This plate closes the underside of a rail cart's girder above a wheel, and the wheel's two bearing boxes hang from it. Measure x along the track, outward from the axle, and y across from the wheel's middle. The underside lies 135 mm above the axle.

The wheel is 130 wide and 490 over its flange. It is lifted in 70 mm further out and then slid home. Two 15 mm girder webs stand on the plate with inner faces at y = ±75, from x = -155 to an end plate at x = 556. A rib needs a 70 mm ledge outside one web, on the left or the right by turns.

Each box bears from x = -90 to 145, centred on y = ±115, and pushes up with as much as 75 kN at a start. Its M20 bolts stand at x = -60 and 115, y = ±123. Boxes must shift 2 mm any way for lining up. We need 240 a year.

The wheel has to pass through this plate, so it becomes a fork. At the underside the wheel reaches sqrt(245² - 135²) = 204 mm from the axle. Add the 70 mm of fitting travel and it needs 274, so the slot ends at x = 300 with 10 mm corner radii. It is 150 wide, flush with the webs, and open at the inner end.

A 70 mm ledge on both sides makes the plate 320 wide, which leaves two limbs of 85. Each box pushes up 25 mm outside its web. Over the 235 mm of bearing length, 75 kN x 25 mm gives 120 MPa in 20 mm plate. In 15 mm it would be 213, which I don't want under a load that repeats on every trip. A stronger steel does not help the welds against that repetition; only the lower stress does. I take S355 for its margin against yielding: 345 MPa at this thickness, 2.9 times the 120.

The outline is laser-cut. The four holes are 25 mm, which gives an M20 bolt 2.5 mm each way. They are drilled after the frame is welded, so that weld shrinkage does not move them.

The part in FreeCAD (millimetres):

```python
"""Wheel shelf. The flange over the bearing boxes, forked round the wheel."""

import FreeCAD as App
import Part
from FreeCAD import Vector

LENGTH = 4500
PLATE_T, HEAVY_T = 15, 20
END_Y = LENGTH / 2 - 14 - PLATE_T
AXLE_Y = 1665
FOOT_W = 320
WHEEL_SLOT = 150
SHELF_FORK = 300
SEAT_OFF = 135
SEAT_Y = AXLE_Y - SEAT_OFF - HEAVY_T
SEAT_HOLE = 25
BOLT_AT = 123
EAR_BOLT = 115
CORNER_BOLT = 60
SHELF_HOLES = [(u, v * BOLT_AT) for u in (-CORNER_BOLT, EAR_BOLT) for v in (-1, 1)]

start, end = SEAT_Y - AXLE_Y, END_Y - AXLE_Y
shelf = Part.makeBox(end - start, FOOT_W, HEAVY_T, Vector(start, -FOOT_W / 2, 0))

# The wheel slot, with its two inner corners rounded
slot = Part.makeBox(SHELF_FORK - start, WHEEL_SLOT, HEAVY_T, Vector(start, -WHEEL_SLOT / 2, 0))
corners = [
    e for e in slot.Edges
    if abs(e.CenterOfMass.x - SHELF_FORK) < 0.01 and abs(e.CenterOfMass.z - HEAVY_T / 2) < 0.01
]
slot = slot.makeFillet(10, corners)

holes = [Part.makeCylinder(SEAT_HOLE / 2, HEAVY_T + 2, Vector(u, v, -1)) for u, v in SHELF_HOLES]

result = shelf.cut([slot] + holes).removeSplitter()
Part.show(result)
```
